A robot's front cover has a low opening through which a small lidar watches for obstacles. This part fills the opening round the lidar, hides the inside and leaves the view free. Quantity: 300 a year.

Datum: front face of the steel bracket behind, level with the opening's centre; x forward.
- Opening: 137 × 55 mm, corner radius 7, about 22 mm forward.
- Fixing points: M4 threads in the bracket, 80 mm either side of centre.
- Lidar head: 31 mm in diameter, axis at x = 5, from 8.5 mm below centre to 22 mm above.
- Lidar body: 36 mm wide, under the head, down to 23 mm below centre, reaching x = 23. The lidar stands on its own bracket and goes in from behind.
- Free view of at least 120° across.
- Light knocks and dust; visible from outside.

This is a visible shell with a funnel inside and an open back. That shape comes out of a simple two-part mould pulled straight forward, and the piece is small enough for such a tool to make sense at 300 a year. ABS takes knocks and needs no paint.

The body is 134 × 54 mm with a 1° taper toward the front, so it releases from the mould and sits in the middle of the opening with a narrow gap. It stands 30 mm forward there, with a bowed front of 350 mm radius. The walls are 2.5 mm.

The two ends of the body call for so flat a bow: they come 22 to 24 mm forward and fill the opening. With a radius of 170 mm they would reach only 15 to 16 mm forward, 6 to 7 mm short of the opening, and leave slits that show the inside and let dust in.

The funnel is 29 mm high and its sides flare at 45°. With the bowed front cutting its edges back, the lidar sees about 136°. A slot open to the rear lets the head in with 0.5 mm to spare, and the hollow below clears its body. Flat ears at the back carry 4.5 mm holes for the M4 screws, outside the opening and hidden by the cover.

The part in CadQuery (millimetres):

```python
"""Recess insert. Forward is -x here, z is up, and the brief's datum lies at (-370, 0, 77)."""

import math
import cadquery as cq

CAMERA_X = -395
RECESS_Z = 77
RECESS_W = 136
RECESS_H = 54
LIGHT_Z = 114
CLEAR = {3: 3.4, 4: 4.5, 5: 5.5, 8: 9}
MAST_X = CAMERA_X + 25
LIDAR_X = -375
LIDAR_Z = 54
LIDAR_H = 45
LIDAR_HEAD = 31
SILL_Z, VIEW_W, INSERT_X, INSERT_BOW = 72, 110, -400, 350  # the bow is flat enough to fill the opening at both ends
INSERT_WALL = 2.5
INSERT_EAR = 80
SIDES = (-1, 1)


def cos(a):
    return math.cos(math.radians(a))


def tan(a):
    return math.tan(math.radians(a))


def insert_form(inset):
    """The block that fills the low recess, with its bowed and stepped face."""
    r, step = INSERT_BOW - inset, SILL_Z - 5 - inset
    section = (
        cq.Sketch()
        .rect(RECESS_H - 2 * inset, RECESS_W - 2 - 2 * inset)
        .vertices()
        .fillet(7 - inset)
    )
    bow = (
        cq.Workplane("XZ", origin=(INSERT_X + INSERT_BOW, 0, 0))
        .polyline([(0, 0), (r, 0), (r, step), (r - 1.5, step), (r - 1.5, LIGHT_Z), (0, LIGHT_Z)])
        .close()
        .revolve(360, (0, 0), (0, 1))
    )
    return (
        cq.Workplane("ZY", origin=(MAST_X, 0, RECESS_Z))
        .placeSketch(section)
        .extrude(MAST_X - INSERT_X + 1, taper=1)
        .intersect(bow)
    )


def lidar_view(inset):
    """The funnel in the insert that the lidar looks out of."""
    top = RECESS_Z + RECESS_H / 2 - INSERT_WALL - 0.5
    front, back = (
        (depth, VIEW_W - 2 * depth + 2 * inset / cos(45), top - SILL_Z - 2 * depth * tan(1) + 2 * inset)
        for depth in (-1, MAST_X - INSERT_X - INSERT_WALL + inset)
    )
    return (
        cq.Workplane("YZ", origin=(INSERT_X + front[0], 0, (SILL_Z + top) / 2))
        .rect(*front[1:])
        .workplane(offset=back[0] - front[0])
        .rect(*back[1:])
        .loft(ruled=True)
    )


back_plane = cq.Workplane("YZ", origin=(MAST_X, 0, RECESS_Z))

ears = back_plane.slot2D(2 * INSERT_EAR + 16, 16).extrude(-INSERT_WALL)

half = LIDAR_HEAD / 2 + 0.5  # the lidar's head stands in a slot that opens to the back
head_slot = (
    cq.Workplane("XY", origin=(0, 0, SILL_Z - 5))
    .polyline([(MAST_X, -half - 0.4), (LIDAR_X - half, -half), (LIDAR_X - half, half), (MAST_X, half + 0.4)])
    .close()
    .extrude(LIDAR_Z + LIDAR_H + 5.5 - SILL_Z)
    .edges("|Z and <X")
    .fillet(half - 0.5)
)

ear_holes = (
    cq.Workplane("YZ", origin=(MAST_X, 0, RECESS_Z))
    .pushPoints([(s * INSERT_EAR, 0) for s in SIDES])
    .circle(CLEAR[4] / 2)
    .extrude(-INSERT_WALL)
)

result = (
    insert_form(0)
    .union(ears)
    .cut(insert_form(INSERT_WALL).cut(lidar_view(INSERT_WALL)))
    .cut(lidar_view(0))
    .cut(head_slot)
    .cut(ear_holes)
)
```
